The cruise motor of a drone must be mounted in the open end of its tail, and must come out backwards as a unit for service. 60 a year.

The motor's base is 42 mm across, with four M4 threads on a 30 mm circle. A 14 mm shaft clip and the shaft's end stand out of it by up to 2 mm. Three 4.3 mm leads and a thin sensor lead leave the base 15.5 mm to one side of the axis. They end in a fitted plug, 14 x 9 mm. Opposite them is a cooling opening, 15 x 6.6 mm.

The tail is a plastic ring with a 42.2 mm bore. Its shoulder lies 15 mm ahead of the ring's rear face, and the bore beyond it is 38 mm. Two M3 screws enter from below, 4 and 11 mm ahead of that rear face.

Thrust is 60 N forward and peak torque 2.3 N m. The motor runs warm.

Thrust pushes the mount forward, so it should bear on the ring's shoulder and leave the screws free of it. I mill it in one piece from 6061-T6 bar: a 3 mm plate, 42 mm across, with two lugs that reach 15 mm forward and centre it in the bore. The lugs' ends meet the shoulder on about 120 mm², so 60 N is 0.5 MPa on the plastic. Aluminium also draws heat from the motor.

The lower lug, 6.5 mm thick at its middle, is tapped for both M3 screws. They hold the torque: 2.3 N m at 21 mm radius is 110 N, or 55 N each.

The lugs stand 29 mm apart, which just clears the heads of the four motor screws, put in from the front through 4.5 mm holes. A 15 mm bore clears the shaft clip.

The plug is 9 mm thick and wouldn't pass a 6.6 mm slot. I therefore open the leads' slot to the rim, and they are laid in from the side with their plug on. Rubber edging, 0.8 mm thick, lines this slot and keeps the leads off the metal; of the slot's 15 mm it leaves 13.4 mm, and the three leads side by side take 12.9 mm. A closed slot opposite lets cooling air through.

The model, in CadQuery:

```python
"""Firewall. Comes out of the tail with the motor; its two lugs are its spigot, and the lower one takes the screws.

The origin lies on the motor's axis, in the plate's rear face, on which the motor sits; x points to the drone's left, y down and z aft.
TAIL_Y and FIREWALL_SCREWS are measured from the drone's nose: the plate's rear face lies at 908, and the ring's at 905.
"""

import cadquery as cq

TAIL_Y = 908
FIREWALL = 3
FIREWALL_D = 42
FIREWALL_LENGTH = 18
FIREWALL_SLOT = 29
FIREWALL_SCREWS = (894, 901)
FIREWALL_BORE = 15
FIREWALL_BOLT_HOLE = 4.5
MOTORS = {"Pusher": {"circle": 30, "vent": (15.5, 15, 6.6)}}


def lead_notch():
    """Open to the rim on the left, so that the motor's leads are laid in from the side, with their plug on."""
    radius, length, width = MOTORS["Pusher"]["vent"]
    x0, x1 = radius - width / 2, FIREWALL_D / 2 + width
    return (
        cq.Workplane("XY")
        .center((x0 + x1) / 2, 0)
        .rect(x1 - x0, length)
        .extrude(-FIREWALL)
        .edges("|Z and <X")
        .fillet(width / 2)
    )


def firewall_vent():
    """For cooling air, on the right."""
    radius, length, width = MOTORS["Pusher"]["vent"]
    return cq.Workplane("XY").center(-radius, 0).slot2D(length, width, 90).extrude(-FIREWALL)


slot = (
    cq.Workplane("XY", origin=(0, 0, -FIREWALL))
    .rect(2 * FIREWALL_D, FIREWALL_SLOT)
    .extrude(-FIREWALL_LENGTH)
)
bore = cq.Workplane("XY").circle(FIREWALL_BORE / 2).extrude(-FIREWALL)
bolt_holes = (
    cq.Workplane("XY")
    .polarArray(MOTORS["Pusher"]["circle"] / 2, 45, 360, 4)
    .circle(FIREWALL_BOLT_HOLE / 2)
    .extrude(-FIREWALL)
)
screw_holes = (
    cq.Workplane("XZ")
    .pushPoints([(0, y - TAIL_Y) for y in FIREWALL_SCREWS])
    .circle(3 / 2)
    .extrude(-FIREWALL_D)
)

result = (
    cq.Workplane("XY")
    .circle(FIREWALL_D / 2)
    .extrude(-FIREWALL_LENGTH)
    .cut(slot)
    .cut(bore)
    .cut(bolt_holes)
    .cut(lead_notch())
    .cut(firewall_vent())
    .cut(screw_holes)
)
```
